The roll joints of a robot's legs turn on a horn at one end and, at the other, on a journal that you are to design. It stands on a flat aluminium tab.

From the tab's face a steel standoff sticks out 1.8, with a 3.15 barrel and an M2 thread through it. An M2 x 3.5 screw with a locking patch and a head 5.8 across and 0.5 high goes in from outside.

An acetal bush runs on the journal: bore 5.15 once fitted, 2.2 long. It needs 0.2 to 0.4 of end play between the tab and the screw head. The fork's cheek slides past 3.2 from the tab, and nothing may stand above that. Load is 13 N radially, in slow swings, without grease. The journal must not work loose or rock.

We use 800 a year, four in each robot.

The journal runs dry against acetal and is clamped hard, so I turn it from phosphor bronze bar, which wears well and needs no coating that would change its size.

It is 5.1 mm in diameter, which leaves 0.05 mm of play in the fitted bush. The length is 2.5 mm: the bush keeps 0.3 mm of end play, and the screw head ends at 3.0 mm, 0.2 below the passing cheek. The head is wider than the journal, so it also keeps the bearing on.

The stud drops over the standoff. Its socket is 3.2 mm wide, a close fit on the 3.15 barrel, so the standoff locates it and carries the side load. The socket is 1.9 mm deep, 0.1 more than the standoff's height. So the screw clamps the stud's foot onto the tab and not onto the standoff's tip; otherwise the stud could rock. A 0.6 mm end wall with a 2.2 mm hole takes the clamping. The outer edge has a 0.2 mm chamfer to lead the bush on.

The part in CadQuery (millimetres):

```python
"""Stud. The bush's journal at a hip's or an ankle's roll joint. It sits over the standoff in the tab."""

import cadquery as cq

T = 1.2
M2_CLEAR = 2.2
POST_HOLE = 3.2
SHORT_POST = 3
REAR_PAD = 11.1
PIVOT_END = 13.6
PIVOT_LEAD = 0.2
BUSH_BORE = 5.2
STUD_D = BUSH_BORE - 0.1  # a turned running fit
STUD_L, STUD_SOCKET = PIVOT_END - REAR_PAD, SHORT_POST - T + 0.1  # the socket takes the tab's standoff

stud = (
    cq.Workplane("XY")
    .circle(STUD_D / 2)
    .extrude(STUD_L)
    .faces(">Z")
    .chamfer(PIVOT_LEAD)
    .cut(cq.Workplane("XY").circle(M2_CLEAR / 2).extrude(STUD_L))
    .cut(cq.Workplane("XY").circle(POST_HOLE / 2).extrude(STUD_SOCKET))
)

result = stud
```
